A recording camera rides on a racing drone's roof, looking forward and 45° up, and this part holds and protects it. The camera is a 38 mm square block, 35.5 mm deep, with 6.5 mm corners and 74 g. Its face has a raised 30 mm square window, its 11.6 mm shutter button is on top, centred 21.5 mm ahead of the camera's back, and it must go in and out by hand.

From the frame centre on the roof's upper face, the camera's back is centred 10.1 mm behind and 20.6 mm up. M3 screws enter standoffs from above at x = 39, y = ±16; two more come from below at x = 8.3, y = ±6.5, standing 6 mm above the roof. The roof's edge is 15.8 mm from the centreline at x = 1.3 and 20.5 mm at x = 35. Keep a 16 mm wide gap on the centreline ahead of x = 30, up to 10 mm high, for another lens. Full throttle adds 5 N; crashes add far more. 200 a year.

Hand fitting and crashes both call for a part that stretches, so it is TPU. Moulding gives tabs without print layers that could peel. The tool opens along the lens, with 0.6° of draft; the four screw holes, and the recesses for the two screw heads in the feet, cross that direction and are drilled.

A sleeve 44.6 mm square surrounds the camera, with walls of about 3.2 mm at the back and 2.4 mm at the front. Four tabs overlap the camera's face by 3.2 mm and stop 0.8 mm short of its window. They press it by 0.3 mm against four corner lugs. A 30 mm opening between the lugs lets a thumb push the camera out. Two upper corners stand 3 mm proud to guard the lens.

Side windows save mass but need two slides in the tool, and the 16 mm hole that reaches the button needs a third. Two legs, cored from behind, end in feet with 4 mm under the screw heads. The feet leave 21 mm between them for the other lens. At the heel, two nuts slide into traps over a 2 mm sole. Draft widens these to 5.85 mm at the nuts, so a 5.5 mm nut turns a little before its corners catch. The force needed to fit the camera is to be tested. So is the tabs' hold in a crash: each 10 N of it keeps the camera in through only 14 times gravity, and a hard blow may throw it out.

The model, in CadQuery:

```python
"""Camera mount. The origin is the middle of its back, 14.7 mm behind the frame centre and 16 mm above the roof (the top plate); z runs along the lens, x forward and down, y to the left."""

import math
import cadquery as cq

M3_CLEAR = 3.2
CLAMP_T, ARM_T, MAIN_T, TOP_T = 2, 4, 3, 2
STANDOFF_L = 20
PAD_T = 3
Z_CLAMP = PAD_T
Z_ARM = Z_CLAMP + CLAMP_T
Z_MAIN = Z_ARM + ARM_T
Z_DECK = Z_MAIN + MAIN_T
Z_TOP = Z_DECK + STANDOFF_L
Z_ROOF = Z_TOP + TOP_T
FRONT_POST = (39, 16)
MOUNT_TILT = 45
MOUNT_AT = (-14.7, 0, Z_ROOF + 16)
CUBE_W, CUBE_R, CUBE_BACK, CUBE_FACE = 38, 6.5, 6.5, 42  # GoPro Session
DRAFT = 0.6
POCKET_W = CUBE_W + 0.1  # at the camera's back
GRIP = 0.3  # the four tabs, and a rib behind each, are drawn so far into the camera
LUG_T, THUMB_HOLE = 3, 30  # four square-faced corner lugs behind the camera; a thumb pushes it out between them
SLEEVE_OUT, SLEEVE_CORNER, MOUNT_L = 44.6, 7, 44.5
HORN_H, HORN_FROM, HORN_RAMP, HORN_WALL = 3, 10, 4.5, 2
TAB_REACH, TAB_TIP, TAB_ROOT, TAB_ROUND, TAB_LEAD = 15.8, 9, 14, 2, 1.8
SHUT_OFF = 3  # the ribs widen toward the back, as the mould's halves shut on each other along their flanks
TAB_Z = CUBE_FACE - GRIP
RIB_FOOT = TAB_ROOT + 2 * (TAB_Z - CUBE_BACK) * math.tan(math.radians(SHUT_OFF))
SIDE_WINDOW = (21.3, 29.5, 28, 4.5)  # middle along the lens, length, height, corner
BUTTON_WINDOW = (28, 16)  # over the shutter button
FOOT_H, MOUNT_FOOT_R, FOOT_BORE, FOOT_SINK = 5.7, 5.3, 6.2, 1.7
LEG_SWEEP, LEG_EDGE, FRONT_EDGE = 12, 2.6, 1
LEG_UNDERCUT = (16.5, 3.6)  # the legs draw in to about 1 mm outside the top plate's edge: half width at the back, height
LEG_HOLLOW, LEG_WALL = [(24.5, 13.6, 2), (39, 15.8, 3)], 3
REAR_SCREW, HEEL_X, SOLE_T = (8.3, 6.5), 11.8, 2  # two nuts trapped in the heel
TRAP_W, HEEL_HOLLOW = 5.5, 3.5


def polar(r, angle):
    return (r * math.cos(math.radians(angle)), r * math.sin(math.radians(angle)))


def pair(point):
    return [(point[0], -point[1]), (point[0], point[1])]


def belt(plane, discs):
    """An outline that runs anticlockwise round discs (x, y, radius) and straight between them; a negative radius is a hollow."""
    runs = []
    for (x0, y0, r0), (x1, y1, r1) in zip(discs, discs[1:] + discs[:1]):
        way = math.atan2(y1 - y0, x1 - x0) + math.asin((r0 - r1) / math.hypot(x1 - x0, y1 - y0))
        out = (math.sin(way), -math.cos(way))
        runs.append(((x0 + out[0] * r0, y0 + out[1] * r0), (x1 + out[0] * r1, y1 + out[1] * r1)))
    outline = cq.Workplane(plane).moveTo(*runs[0][0])
    for (_, end), (following, _) in zip(runs, runs[1:] + runs[:1]):
        outline = outline.lineTo(*end).tangentArcPoint(following, relative=False)
    return outline.close()


def above(plane):
    """A block that fills the upper side of a plane."""
    return cq.Workplane(plane).box(4 * MOUNT_L, 4 * MOUNT_L, 4 * MOUNT_L, centered=(True, True, False))


MOUNT_PLACE = cq.Location(cq.Vector(*MOUNT_AT), cq.Vector(0, 1, 0), 90 - MOUNT_TILT)
ROOF = MOUNT_PLACE.inverse * cq.Location(cq.Vector(0, 0, Z_ROOF))  # the top plate's upper face, seen from the mount
MOUNT_HOLES = [(p, M3_CLEAR + 0.2, FOOT_H - FOOT_SINK) for p in pair(FRONT_POST)] + [(p, M3_CLEAR, SOLE_T) for p in pair(REAR_SCREW)]  # place, diameter, depth


def on_roof(body):
    """Moves a body that is drawn with the top plate at z = 0 to its place on the mount."""
    return cq.Workplane(obj=body.val().moved(ROOF))


def drawn_in(half, z):
    """Half a width that is half at z = 0, after its draft."""
    return half - z * math.tan(math.radians(DRAFT))


def leg_sweep():
    """The centre (x, z) of the sweep from the sleeve's floor into the foot, with the top plate at z = 0."""
    edge = cq.Vector(MOUNT_AT[0], MOUNT_AT[2] - Z_ROOF) + cq.Vector(*polar(SLEEVE_OUT / 2, MOUNT_TILT - 90))
    off_floor, height = cq.Vector(*polar(1, MOUNT_TILT + DRAFT - 90)), FOOT_H + LEG_SWEEP
    return cq.Vector(edge.x + (LEG_SWEEP - (height - edge.y) * off_floor.y) / off_floor.x, height)


def leg_slope():
    """Along it the left leg draws in to about 1 mm outside the top plate's edge, at z = 0."""
    half, (width, height) = SLEEVE_OUT / 2, LEG_UNDERCUT
    corner = cq.Vector(MOUNT_AT[0] + (MOUNT_AT[2] - Z_ROOF) * math.tan(math.radians(MOUNT_TILT)), width, 0)
    forward = cq.Vector(FRONT_POST[0] - 4, half - 0.6, 0) - corner
    return cq.Plane(corner, forward, forward.cross(cq.Vector(0, half - width, height)))


def mount_leg():
    """The left leg, standing on the top plate at z = 0."""
    half, back = SLEEVE_OUT / 2, cq.Vector(MOUNT_AT[0], MOUNT_AT[2] - Z_ROOF)
    along, down, off_floor = [cq.Vector(*polar(1, a)) for a in (MOUNT_TILT, MOUNT_TILT - 90, MOUNT_TILT + DRAFT - 90)]
    edge, centre = back + down * half, leg_sweep()
    heel, toe = back - down * (back.y / down.y), FRONT_POST[0] + MOUNT_FOOT_R + 2
    front, (square, lean) = back + along * MOUNT_L, polar(1, DRAFT)
    outward, up = cq.Vector(lean * along.x, square, lean * along.y), cq.Vector(0, 0, 1)
    flank = cq.Plane(cq.Vector(back.x, half, back.y), outward.cross(up), up - outward * outward.z)  # its y = 0 is the sleeve's side
    foot = flank.toLocalCoords(cq.Vector(*FRONT_POST, 0))
    outline = [
        cq.Vector(centre.x, FOOT_H),
        cq.Vector(toe, FOOT_H),
        cq.Vector(toe, 0),
        heel,
        back + down * (half - 6),
        front + down * (half - 6),
        front + down * drawn_in(half, MOUNT_L),
        centre - off_floor * LEG_SWEEP,
    ]
    sweep_middle = centre + cq.Vector(*polar(LEG_SWEEP, 180 + (MOUNT_TILT + DRAFT) / 2))
    discs = [(foot.x, foot.y, MOUNT_FOOT_R), (centre.x - back.x - 2, -5.5, 5.5), (0, -5.5, 5.5), (0, foot.y - 2, MOUNT_FOOT_R)]
    floor = cq.Plane(cq.Vector(edge.x, 0, edge.y), cq.Vector(0, 1, 0), cq.Vector(off_floor.x, 0, off_floor.y))
    return (
        cq.Workplane("XZ")
        .polyline(outline)
        .threePointArc(sweep_middle, outline[0])
        .close()
        .extrude(-half - 2)
        .intersect(belt(flank, discs).extrude(2 * MOUNT_L, both=True))
        .edges("not |Y")
        .filter(lambda e: all(v.Z > FOOT_H - 0.1 and floor.toLocalCoords(v.Center()).z > -0.1 for v in e.Vertices()))
        .fillet(LEG_EDGE)
        .intersect(above(leg_slope()))
    )


def leg_hollow():
    """Cored into the left leg from behind, up to a wall's thickness off the sweep."""
    centre = leg_sweep()
    sweep = cq.Workplane("XZ", origin=(centre.x, 0, centre.y)).circle(LEG_SWEEP + LEG_WALL).extrude(SLEEVE_OUT / 2, both=True)
    return belt("XY", LEG_HOLLOW).extrude(CUBE_FACE - LEG_SWEEP, taper=DRAFT).cut(on_roof(sweep))


def mount_heel():
    """Between the legs, standing on the top plate at z = 0: a sole, and over it two nut traps and a hollow, all open to the front."""
    flare = HEEL_X * math.tan(math.radians(2 * DRAFT))
    heel = cq.Workplane("XY").box(HEEL_X, 2 * (FRONT_POST[1] - LEG_WALL), HEEL_X, centered=(False, True, False))
    for y, width in ((-REAR_SCREW[1], TRAP_W), (0, HEEL_HOLLOW), (REAR_SCREW[1], TRAP_W)):
        heel = heel.cut(
            cq.Workplane("XY", origin=(0, y, SOLE_T))
            .polyline([(0, -width / 2), (HEEL_X, -width / 2 - flare), (HEEL_X, width / 2 + flare), (0, width / 2)])
            .close()
            .extrude(HEEL_X)
        )
    return heel


def camera_pocket():
    """Open to the front, where it flares into the two horns."""
    sections = []
    for level, half in ((CUBE_BACK, POCKET_W / 2), (MOUNT_L, drawn_in(POCKET_W / 2, CUBE_BACK - MOUNT_L)), (MOUNT_L + HORN_H, SLEEVE_OUT / 2 - HORN_WALL)):
        section = cq.Sketch().rect(2 * half, 2 * half).vertices().fillet(CUBE_R + half - POCKET_W / 2).reset()
        sections.append(section.moved(cq.Location(cq.Vector(0, 0, level))))
    return cq.Workplane("XY").placeSketch(*sections).loft(ruled=True)


def rib_outline():
    """A rib, seen from the middle of the pocket."""
    return (
        cq.Workplane("YZ")
        .polyline([(-RIB_FOOT / 2, CUBE_BACK), (RIB_FOOT / 2, CUBE_BACK), (TAB_ROOT / 2, TAB_Z), (-TAB_ROOT / 2, TAB_Z)])
        .close()
    )


def camera_ribs():
    """Four ribs that rise toward their tabs."""
    wall = POCKET_W / 2 + 1
    crest = CUBE_W / 2 - GRIP
    tab_points = [(TAB_REACH, -TAB_TIP / 2), (crest, -TAB_ROOT / 2), (wall, -TAB_ROOT / 2), (wall, TAB_ROOT / 2), (crest, TAB_ROOT / 2), (TAB_REACH, TAB_TIP / 2)]
    tab = cq.Sketch().polygon(tab_points + tab_points[:1]).vertices("<X").fillet(TAB_ROUND).reset()
    rib = (
        cq.Workplane("XZ")
        .polyline([(drawn_in(crest, CUBE_BACK - TAB_Z), CUBE_BACK), (wall, CUBE_BACK), (wall, TAB_Z), (crest, TAB_Z)])
        .close()
        .extrude(RIB_FOOT, both=True)
        .intersect(rib_outline().extrude(SLEEVE_OUT))
        .union(cq.Workplane("XY", origin=(0, 0, TAB_Z)).placeSketch(tab).extrude(MOUNT_L - TAB_Z))
        .intersect(above(cq.Plane((TAB_REACH + TAB_LEAD, 0, MOUNT_L), (0, 1, 0), (1, 0, -1))))  # lead-in
    )
    ribs = rib.union(rib.rotate((0, 0, 0), (0, 0, 1), 180))
    return ribs.union(ribs.rotate((0, 0, 0), (0, 0, 1), 90))


def mount_back():
    """The opening behind the camera, which leaves a lug in each corner."""
    outer = cq.Sketch().rect(POCKET_W + 0.4, POCKET_W + 0.4).vertices().fillet(CUBE_R).reset()
    opening = cq.Workplane("XY").placeSketch(outer).extrude(CUBE_BACK - LUG_T, taper=DRAFT)
    level = (0, 0, CUBE_BACK - LUG_T)
    return (
        opening.union(cq.Workplane("XY", origin=level).circle(THUMB_HOLE / 2).extrude(LUG_T))
        .union(cq.Workplane("XY", origin=level).rect(POCKET_W + 0.2, RIB_FOOT + 1).extrude(LUG_T))
        .union(cq.Workplane("XY", origin=level).rect(RIB_FOOT + 1, POCKET_W + 0.2).extrude(LUG_T))
    )


def on_rim(p):
    """Whether a point lies on the outer edge of the sleeve's front."""
    x, y = abs(p.x), abs(p.y)
    return p.z > MOUNT_L - 0.01 and p.x < half and (max(x, y) > drawn_in(half, p.z) - 0.01 or min(x, y) > half - SLEEVE_CORNER)


half, top = SLEEVE_OUT / 2, MOUNT_L + HORN_H
leg, hollow = mount_leg(), leg_hollow()
outside = (
    cq.Sketch()
    .rect(SLEEVE_OUT, SLEEVE_OUT)
    .vertices("<X")
    .fillet(SLEEVE_CORNER)
    .reset()
    .vertices(">X")
    .fillet(2 * LEG_EDGE)
    .reset()
)
mount = cq.Workplane("XY").placeSketch(outside).extrude(top, taper=DRAFT)
for plane, far in (("XZ", half + HORN_RAMP + 1), ("YZ", HORN_FROM)):  # leaves the two upper corners standing proud of the lens
    mount = mount.cut(
        cq.Workplane(plane)
        .polyline([(HORN_RAMP - HORN_FROM, MOUNT_L), (far - HORN_RAMP, MOUNT_L), (far, top), (far, top + 1), (-HORN_FROM, top + 1), (-HORN_FROM, top)])
        .close()
        .extrude(SLEEVE_OUT, both=True)
    )
mount = (
    mount.union(on_roof(leg.mirror("XZ", union=True)))
    .edges()
    .filter(lambda e: all(on_rim(e.positionAt(t)) for t in (0, 0.5, 1)))
    .fillet(FRONT_EDGE)
    .union(on_roof(mount_heel()))
    .intersect(above("XY"))
    .cut(camera_pocket())
    .cut(mount_back())
    .cut(hollow)
    .cut(hollow.mirror("XZ"))
    .union(camera_ribs())
)
mount = mount.cut(
    cq.Workplane("XY", origin=(0, 0, SIDE_WINDOW[0]))
    .box(SIDE_WINDOW[2], 2 * SLEEVE_OUT, SIDE_WINDOW[1])
    .edges("|Y")
    .fillet(SIDE_WINDOW[3])
)
mount = mount.cut(cq.Workplane("YZ", origin=(-half, 0, BUTTON_WINDOW[0])).circle(BUTTON_WINDOW[1] / 2).extrude(half))
for x, y in pair(FRONT_POST):
    mount = mount.cut(on_roof(cq.Workplane("XY", origin=(x, y, FOOT_H - FOOT_SINK)).circle(FOOT_BORE / 2).extrude(FOOT_H)))
for place, d, depth in MOUNT_HOLES:
    mount = mount.cut(on_roof(cq.Workplane("XY", origin=(*place, 0)).circle(d / 2).extrude(depth)))

result = mount
```
